This arm turns a helicopter blade about its own length when a control link pulls or pushes it.

Datum: x along the blade from the rotor's axis, y sideways from the blade's pitch axis.
- Blade grip: a flat at y = -14.5, 11 mm wide, from x = 25 to 57.5, with M3 threads at x = 39 and 50. The metal behind it is 8 mm thick.
- Link: a ball with its middle at x = 0, y = -31, so that the head can rock without changing the pitch. The ball's collar ends at x = 4 and takes an M3 screw along x.
- Hub: a round body about the pitch axis, 15.5 mm in radius out to x = 13 and 15 mm out to x = 24. It doesn't turn with the blade, so keep clear of it.

The link's force is square to the x-y plane: 23 N steady at full pitch, 50 N with gusts, reversing each turn. Outdoors, wet. Two a machine, 400 a year.

Reversing loads every turn call for a stiff arm without joints, so I mill it in one piece from 7075, 8 mm thick, and anodise it.

Its foot is 5.5 mm high and lies on the grip's flat from x = 29 to 55, with 3.2 mm holes for two M3 screws. M3 x 12 screws enter the grip by 6.5 of its 8 mm.

From there the arm slants back over the hub's end, which it clears by about 2.7 mm. It ends in an 8 x 8 mm face at x = 4, against the ball's collar, with an M3 thread 7 deep on y = -31.

The weakest section is the foot at its first screw hole: 50 N × 39 mm on a section modulus of 55 mm³ gives about 35 MPa, low for a part that sees many cycles. Inside corners have a 3.5 mm radius, for the cutter and against cracks.

The part in CadQuery (millimetres):

```python
"""Pitch arm."""

import cadquery as cq

PITCH = {3: 0.5, 4: 0.7, 5: 0.8, 6: 1, 8: 1.25}
MILL_R = 3.5  # inside corners of milled outlines
GRIP_FLAT = 14.5
ARM_SCREWS = (39, 50)
ARM_FOOT = 5.5
ARM_T = 8
RING_R = 31
BALL_HALF = 4


def tapped(plane, at, d, depth):
    """A blind thread with its pilot hole."""
    thread = cq.Workplane(plane, origin=at).circle(d / 2).extrude(depth)
    pilot = cq.Workplane(plane, origin=at).circle((d - PITCH[d]) / 2).extrude(depth + 3 * PITCH[d])
    return thread.union(pilot)


def outline(corners, thickness):
    """A plate about the XY plane through corners (x, y, radius)."""
    plate = cq.Workplane("XY").polyline([c[:2] for c in corners]).close().extrude(thickness / 2, both=True)
    for x, y, r in corners:
        if r:
            plate = plate.edges(cq.selectors.NearestToPointSelector((x, y, 0))).fillet(r)
    return plate


foot, end = GRIP_FLAT + ARM_FOOT, ARM_SCREWS[1] + 5
arm = outline(
    [
        (end, -GRIP_FLAT, 0),
        (end, -foot, 1),
        (32, -foot, MILL_R),
        (14, -RING_R - 4, 4),
        (BALL_HALF, -RING_R - 4, 1),
        (BALL_HALF, -RING_R + 4, 1),
        (13, -RING_R + 4, MILL_R),
        (29, -GRIP_FLAT, 0),
    ],
    ARM_T,
)
screws = (
    cq.Workplane("XZ", origin=(0, -GRIP_FLAT, 0))
    .pushPoints([(x, 0) for x in ARM_SCREWS])
    .circle(3.2 / 2)
    .extrude(ARM_FOOT)
)
arm = arm.cut(screws).cut(tapped("YZ", (BALL_HALF, -RING_R, 0), 3, 7))

result = arm
```
